A small camera watches a food printer's bed from the side. Design the piece that holds it on the column.

Datum: the centre of a 12 mm cable hole in the column's flat inner face; x points away from the face, y runs across it.

- Camera module: 18 mm (y) x 14 mm high x 6 mm thick, with a lens 6 mm in diameter that stands 2.5 mm proud. It looks along x, centred on the hole.
- Its 3 mm lead goes back into the hole, whose lining stands 1 mm proud and is 13 mm across.
- Two vertical T-slots at y = ±18.5 mm take M5 slot nuts.
- The face is flat from y = -48 to +48. The print head passes 16 mm in front of it.
- Load: its own weight, and a cloth.
- 120 a year.

The print head leaves 16 mm, so I make the holder 12 mm deep. It is a cross piece 67 mm wide and 20 mm high that spans both slots, since two fixing points keep the camera from turning.

A pocket of 18.4 x 14.4 mm opens to the column and is 9 mm deep. The module is glued against its front and leaves 3 mm behind it for the lead and the hole's lining. In front remain 3 mm of wall with a 6.4 mm hole; the lens ends 0.5 mm below the surface, out of the cloth's way.

The M5 screws sit in 6 mm counterbores, so their 5 mm heads are sunk too, with 6 mm of material under them. The front edges have a 1 mm chamfer, and the rear end is tapered.

At 120 a year a mould for so small a piece makes no sense; sintered PA12 gives pocket and counterbores in one go.

CAD program (OpenSCAD, mm):

```openscad
// Camera holder. The cross piece in the left column; the camera looks along the bed at the height of the nozzles.

$fn = 96;
eps = 0.001;

SIDES = [-1, 1];
CLEARANCE = 5.5;  // M5
CAP_HEAD = 8.5;  // M5, ISO 4762
SLOT_Y = 18.5;
CAMERA_H = 20;
CAMERA_T = 12;
CAMERA_Y = [-30, 37];
CAMERA_BOARD = [6, 18, 14];
CORNER_R = 2;
CHAMFER = 1;
LENS_D = 6.4;

front = CAMERA_Y[0];
rear = CAMERA_Y[1];
h = CAMERA_H / 2;

module outline() {
    hull() {
        for (side = SIDES)
            translate([front + CORNER_R, side * (h - CORNER_R)])
                circle(CORNER_R);
        polygon([[rear - 7, -h], [rear, 4 - h], [rear, h - 4], [rear - 7, h]]);
    }
}

// The plate lies flat, with its chamfered face up.
module plate() {
    hull() {
        linear_extrude(CAMERA_T - CHAMFER)
            outline();
        translate([0, 0, CAMERA_T - eps])
            linear_extrude(eps)
                offset(delta = -CHAMFER)
                    outline();
    }
}

module board_pocket() {
    width = CAMERA_BOARD[1] + 0.4;
    height = CAMERA_BOARD[2] + 0.4;
    translate([-width / 2, -height / 2, -eps])
        cube([width, height, CAMERA_BOARD[0] + 3 + eps]);
}

// Clearance hole for a metric screw, counterbored from above.
module camera_screw() {
    translate([0, 0, -eps])
        cylinder(d = CLEARANCE, h = CAMERA_T + 2 * eps);
    translate([0, 0, 6])
        cylinder(d = CAP_HEAD + 0.5, h = CAMERA_T - 6 + eps);
}

module holder() {
    difference() {
        plate();
        board_pocket();
        for (side = SIDES)
            translate([side * SLOT_Y, 0, 0])
                camera_screw();
        translate([0, 0, -eps])
            cylinder(d = LENS_D, h = CAMERA_T + 2 * eps);
    }
}

rotate([90, 0, 90])
    holder();
```
